A cable reel has an emergency crank that is hardly ever used, so it must be stowed where nobody loses it. Two of these parts hold it across the front edge of the reel's lid, 72 mm apart.

The crank is a 10 mm round bar and lies level. It should push in and pull out forward with a gloved hand, and stay put when the van shakes.

The lid's front is a flat painted face with an M3 thread for each holder. Taking that thread as zero, the lid's top is 12 mm above, and a moving carriage passes 9 mm below. The reel stands in rain and sun. That comes to 400 a year.

For 400 a year a mould isn't worth having, so the clip has a constant section that can be milled from acetal plate in one go. Acetal springs back after bending and doesn't scratch the bar. Plain white acetal turns chalky and brittle in the sun, so the plate is a black, UV-stabilised grade.

The section is a U, 16 mm high and 12 mm deep, cut 13 mm long. At 8 mm either side of the screw it stays 1 mm above the carriage's top, and 0.7 mm with the bar in, which bows the arms out. The slot is 12 mm wide behind the jaws, which leaves arms 2 mm thick, and the 10 mm bar lies on its floor.

The jaws must grip the bar. In an 11 mm slot with jaws only at its front end, the bar would have 1 mm of play across and 2 mm forward, and could slide lengthways out of the clips when the van shakes. So the jaws close 1 mm in front of the bar's middle, where the bar is 9.8 mm wide and holds each of them 0.2 mm open.

An arm's stiffness is 2800 × 13 × 2³/(4 × 6³), about 340 N/mm, so each presses with 67 N. With friction of 0.2 the four arms hold the bar lengthways with 54 N. After years under load acetal keeps about a third of that, 18 N, or 12 N if tolerances take 0.07 mm of the 0.2 mm. A crank bent from half a metre of steel bar weighs 0.3 kg, and a shake of 3 g pulls on it with 9 N. The clips hold up to 0.4 kg at that shake.

The jaws close to 9.4 mm, so each must give 0.3 mm as the bar passes. With arms 2 mm thick and 6 mm long up to there, that strains them by 3 × 2 × 0.3/(2 × 36), about 2.5%, and by 1.7% while the bar is in. The push is hardest just before the bar's middle passes: each arm then presses with 80 N on a slope of 0.16, and with friction a clip asks 2 × 80 × 0.36, about 60 N. Pulling out asks the same. A gloved hand manages that, one clip after the other. In front of the jaws the mouth widens to 11.6 mm and leads the bar in. Rounded corners of 2.2 mm at the arms' roots spread the bending.

One countersunk M3 screw goes through the 3 mm floor, and its head stays out of the bar's way.

The part in build123d (millimetres):

```python
"""Crank clip, milled from black, UV-stabilised acetal plate. z runs forward from the lid, x is up."""

from build123d import *

CLEAR = {2: 2.4, 2.5: 2.9, 3: 3.4, 4: 4.5, 5: 5.5, 6: 6.6, 8: 9}
DOWN = (Align.CENTER, Align.CENTER, Align.MAX)


def outline(*corners, plane=Plane.XY):
    """A closed outline; a third number rounds that corner."""
    with BuildSketch() as sketch:
        Polygon(*[corner[:2] for corner in corners], align=None)
        for corner in corners:
            if len(corner) > 2:
                fillet(sketch.vertices().sort_by_distance(corner[:2])[0], corner[2])
    face = sketch.sketch.face()
    return plane * (face if face.normal_at().Z > 0 else -face)


def drill(places, d, depth):
    with Locations(*places):
        Cylinder(d / 2, depth, align=DOWN, mode=Mode.SUBTRACT)


def cone(places, d, depth):
    with Locations(*places):
        Cone(d / 2 - depth, d / 2, depth, align=DOWN, mode=Mode.SUBTRACT)


def countersink(places, m, depth):
    drill(places, CLEAR[m], depth)
    cone(places, 2.24 * m, (2.24 * m - CLEAR[m]) / 2)


with BuildPart() as clip:
    # the jaws close 1 mm in front of the 10 mm bar's middle, so that they grip it and press it on to the floor
    extrude(outline((-8, 0), (8, 0), (8, 12, 1), (5.8, 12), (4.7, 9), (6, 6.5, 2.2), (6, 3, 2.2), (-6, 3, 2.2), (-6, 6.5, 2.2), (-4.7, 9), (-5.8, 12), (-8, 12, 1), plane=Plane.XZ), 6.5, both=True)
    countersink([Pos(0, 0, 3)], 3, 3)

result = clip.part
```
